Above the main back of a stepped cabinet is one more field, 415 mm wide between two uprights. It has no rail below it. The filling stands directly on the upper edge of the panel underneath, which is the datum for height.

A rail crosses 200 mm above datum, with a groove 8 mm wide and 15 mm deep in its underside. The uprights have grooves 8 mm wide and 6 mm deep. All are centred 19 mm in from the cabinet's back face. A drawer board starts only 5 mm further in than that centre.

The panel underneath is solid teak, 139 mm high with level grain, and stands on a fixed rail, so it lifts and lowers this part as it swells and shrinks. Wood moisture runs from 6 to 12%. The back is seen, and the joint between the panels must stay closed. We need 60 a year.

Two panels stacked on one fixed rail add their movements. With this one 210 mm high, 349 mm of teak moves 349 x 0.19% x 6 = 4.0 mm at the top over the whole range. The panel enters the rail's groove by 10 mm and has 5 mm of room above, so it neither jams nor drops out. It is left unglued, and its own weight keeps the lower joint closed.

That lower edge is square and the full 14 mm thick, without tongue or bevel, since it has no groove to enter. The other three edges have a 7.6 mm tongue and a 30 mm bevel like a framed panel. The length is 426 mm, which leaves 0.5 mm at each end.

The drawer board allows only 5 mm inward of the groove's centre. The inner face is therefore flat and lies 3.8 mm from it, and all the extra thickness stands outward. The edge-glued teak blank is routed from that one side.

CAD program (FreeCAD, mm):

```python
"""Small panel, drawn lying on its inner face: y runs up from its lower edge, and z toward the cabinet's back."""

import FreeCAD as App
import Part
from FreeCAD import Vector

OVERALL_W = 1321
HIGH = 1321
LOW = 1110
PLINTH_T = 15
WIDTH = OVERALL_W - 2 * PLINTH_T
SIDE, STEP_X = 16, 844
TALL_BAY = WIDTH - STEP_X - 2 * SIDE
TOP_T = 28
LOW_Z, HIGH_Z = LOW - TOP_T, HIGH - TOP_T
BEVEL = 30
PANEL_T = 14  # thickness of the panels
GROOVE = 8
FIT = 0.2
TONGUE = GROOVE - 2 * FIT
HEAD_GROOVE = 15
STEP_GROOVE = 10
SIDE_GROOVE = 6
SWELL, END_PLAY = 5, 0.5  # a panel's room across its grain, and at each end
BACK_LOW = LOW_Z - 64
BACK_HIGH = HIGH_Z - 70
PANEL_HEAD = BACK_HIGH + HEAD_GROOVE - SWELL
PANEL_FOOT = BACK_LOW + STEP_GROOVE - SWELL
SQUARE = -BEVEL  # a panel's edge that has neither tongue nor bevel


def panel(length, width, ends, foot, head):
    """A flat tongue, as wide at the ends, foot and head as the groove is deep, and a bevel that rises from it to the field."""
    x = length / 2 - ends
    top = width - head
    # the wedge narrows along its own y, which is then turned up to z
    field = Part.makeWedge(
        -x, TONGUE, -top, -top + BEVEL, -x + BEVEL,
        x, PANEL_T, -foot, -foot - BEVEL, x - BEVEL,
    )
    field.rotate(Vector(0, 0, 0), Vector(1, 0, 0), 90)
    corner = Vector(-length / 2, 0, 0)
    blank = Part.makeBox(length, width, PANEL_T, corner)
    tongue = Part.makeBox(length, width, TONGUE, corner)
    return tongue.fuse(field.common(blank)).removeSplitter()


bay = TALL_BAY
width = PANEL_HEAD - PANEL_FOOT
foot = SQUARE
head = HEAD_GROOVE

result = panel(bay + 2 * (SIDE_GROOVE - END_PLAY), width, SIDE_GROOVE, foot, head)
Part.show(result)
```
